- The hub on which a brake's magnet carrier swings, through 4°, whenever the user changes the load.
- Pivot: fixed shoulder screw, Ø8 x 30 mm. Its shoulder runs from a bracket's face, 16 mm left of the middle plane, to the screw's head, 14 mm right of it.
- Carrier: steel bar, 24 mm wide and 4 mm thick, centred on the middle plane. It ends at this part and is carried by it. Near its other end a 5 mm stop screw is clamped to it, and runs in a 6 mm wide slot in the bracket, centred on the middle plane and 51 mm from the furthest magnet.
- The furthest magnet is 162 mm from the pivot. Magnets are 24 mm wide and must stay over a 30 mm wide band.
- Loads: tens of newtons. Dry, indoors, no greasing.
- 20,000 a year.

So slow and light a movement needs no bush: a plain steel sleeve on the screw will do. I saw it from S235 tube, 14 mm outside with a 2.8 mm wall. That wall stands up to a fillet weld from a 4 mm bar, and the 8.4 mm bore needs no machining.

Length does the guiding. At 29 mm the sleeve fills the shoulder but for 0.5 mm at each end, so it swings freely when the screw is tight. The 0.4 mm of play in the bore can tilt it by 0.4 / 29, which moves the furthest magnet 2.2 mm sideways. With the end play that makes 2.7 mm, inside the 3 mm that the band has to spare, but only at the drawn sizes. Tube as it comes can well be 0.1 mm over size in the bore, and 0.5 / 29 x 162 + 0.5 makes 3.3 mm, which would be 0.3 mm too much if the sleeve had to guide the magnets alone.

The stop screw doesn't let them go so far. Its slot gives it 0.5 mm each way, and over the 51 mm from there to the furthest magnet the tilt adds 0.5 / 29 x 51, or 0.9 mm. That makes 1.4 mm at most, so the sleeve can stay as drawn, and 1.6 mm is left for a slot that isn't quite in the middle.

It is zinc plated together with the carrier after welding.

The model, in FreeCAD:

```python
"""Pivot sleeve."""

import FreeCAD as App
import Part
from FreeCAD import Vector

PIVOT_TUBE = (14, 2.8)
BRACKET_X = -16
PIVOT_LENGTH = 30

diameter, wall = PIVOT_TUBE
start = BRACKET_X + 0.5
end = BRACKET_X + PIVOT_LENGTH - 0.5

base = Vector(0, 0, start)
outer = Part.makeCylinder(diameter / 2, end - start, base)
bore = Part.makeCylinder(diameter / 2 - wall, end - start, base)

result = outer.cut(bore)
Part.show(result)
```
